Robot thumb, first link: a fork turned by the large base motor. Datum: that motor's axis (x), y along the thumb, z up; mm.

- Base motor: discs 26 across, outer faces at x ±24.5, eight M2.5 threads on a 22 circle. The driven one has a boss 7.8 across, 2 proud. The case's nose sweeps a radius of 20.4. The fork must go on from the front.
- Next joint's carrier: clamped against the back of the fork's crosspiece, at y 30, by four M2 bolts at x ±5.5, z ±8, put in from the front. Its legs pass above and below at z ±19.1, within x ±13. Its own flanges, at x ±11.5 to ±13, reach forward to y 29 within z ±15, and to y 27.2 from there out to z ±17.65.
- Next motor: its corners swing back to y 32.6.

In use the thumb's pad takes 29 N downward, 137 from the axis. Blocked, the motor gives 10.6 N m. It should bend before it breaks. Ten a year.

Between the carrier at y 30 and the swinging corners at y 32.6 there is room for a 2 mm web and little else. That, ten a year and the wish for a part that bends before it breaks lead to 5052 aluminium sheet, laser-cut and bent.

The arms are 27 mm wide and 49.3 mm apart inside, 0.15 mm of play a side. Each ends in an open slot 8.6 mm wide, which slides over the boss. Five screws an arm fit round the slot. The push asks 29 × 0.137 = 4.0 N m, about 73 N a screw on the driven side if they share it evenly. The outermost holes leave only 1.15 mm to the edge, which is the arm's weak spot.

Flanges 4.5 mm deep along the web's long edges stiffen it. They end at z ±17.5, inside the carrier's legs, and 0.3 mm in front of the carrier's own flanges, so they can't be deeper. That is too short to bend directly: on a press brake, 2 mm sheet over a 12 mm die needs a flange of about 8.5 mm. So they are bent 10 mm deep and milled back to 4.5 mm before the arms are bent. The blank is cut 5.5 mm wider along each of these edges than the finished part unfolds to. The four bolt holes are countersunk, because a raised head would catch the next motor. The web also has eight further holes and two slots.

The part in CadQuery (millimetres):

```python
"""Thumb fork."""

import cadquery as cq

BENT_PLAY = 0.15
M2_CLEAR = 2.2
M25_CLEAR = 2.7
M2_SINK = 4.5
BIG_HORN = (26, 4.5, 22, 8, 2.5)
BIG_FACE = 24.5
FORK = (2, BIG_FACE + BENT_PLAY, 32, 27, 4.5)  # the flanges are bent 10 deep, and milled back to this depth before the arms are bent
ARM_PAST, ARM_CORNER, ARM_NOTCH, FLANGE_CORNER = 2.7, 2, 4.3, 1.5
CROSS_BOLT_X, CROSS_BOLT_Z = 5.5, 8  # their heads lie flush in the fork's face, where the servo's corners swing past
FORK_HOLES, FORK_SLOT_X, FORK_SLOT = ((16, 7.5, M25_CLEAR), (11.3, 5.5, M2_CLEAR)), 19.3, (8, 2.5)


def channel(plane, half, reach, end, sheet):
    """The section of a sheet bent to a U: the web's face at y = reach, the legs' ends at y = end."""
    bend = 2 * sheet
    return (
        cq.Workplane(plane)
        .moveTo(-half, end)
        .lineTo(-half, reach - bend)
        .tangentArcPoint((bend, bend))
        .lineTo(half - bend, reach)
        .tangentArcPoint((bend, -bend))
        .lineTo(half, end)
        .lineTo(half - sheet, end)
        .lineTo(half - sheet, reach - bend)
        .tangentArcPoint((-sheet, sheet))
        .lineTo(bend - half, reach - sheet)
        .tangentArcPoint((-sheet, -sheet))
        .lineTo(sheet - half, end)
        .close()
    )


def bracket(sizes, horn, web_cuts):
    sheet, inner, reach, width, flange = sizes
    flange_outline = (
        cq.Workplane("XY", origin=(0, reach, 0))
        .box(2 * (inner - sheet), 2 * flange, 2 * width)
        .edges("|Z")
        .fillet(FLANGE_CORNER)
    )
    flanged_web = (
        channel("ZY", width / 2 + 2 * sheet, reach, reach / 2, sheet)
        .extrude(inner - sheet, both=True)
        .intersect(flange_outline)
    )
    arm_cuts = (
        cq.Workplane("YZ")
        .polarArray(horn[2] / 2, -90, 180, 5)
        .circle(horn[4] / 2 + 0.1)
        .pushPoints([(-ARM_PAST, 0)])
        .slot2D(2 * ARM_PAST + 2 * ARM_NOTCH, 2 * ARM_NOTCH)
        .extrude(2 * inner, both=True)
    )
    return (
        channel("XY", inner + sheet, reach, -ARM_PAST, sheet)
        .extrude(width / 2, both=True)
        .cut(arm_cuts)
        .edges("|X and <Y")
        .fillet(ARM_CORNER)
        .union(flanged_web)
        .cut(web_cuts)
    )


def fork_web():
    cuts = cq.Workplane("XZ", origin=(0, FORK[2], 0))
    for x, z, diameter in FORK_HOLES:
        cuts = cuts.rarray(2 * x, 2 * z, 2, 2).circle(diameter / 2)
    return cuts.rarray(2 * FORK_SLOT_X, 1, 2, 1).slot2D(*FORK_SLOT, 90).extrude(FORK[0])


fork = (
    bracket(FORK, BIG_HORN, fork_web())
    .copyWorkplane(cq.Workplane("ZX", origin=(0, FORK[2], 0)))
    .rarray(2 * CROSS_BOLT_Z, 2 * CROSS_BOLT_X, 2, 2)
    .cskHole(M2_CLEAR, M2_SINK, 90)
)

result = fork
```
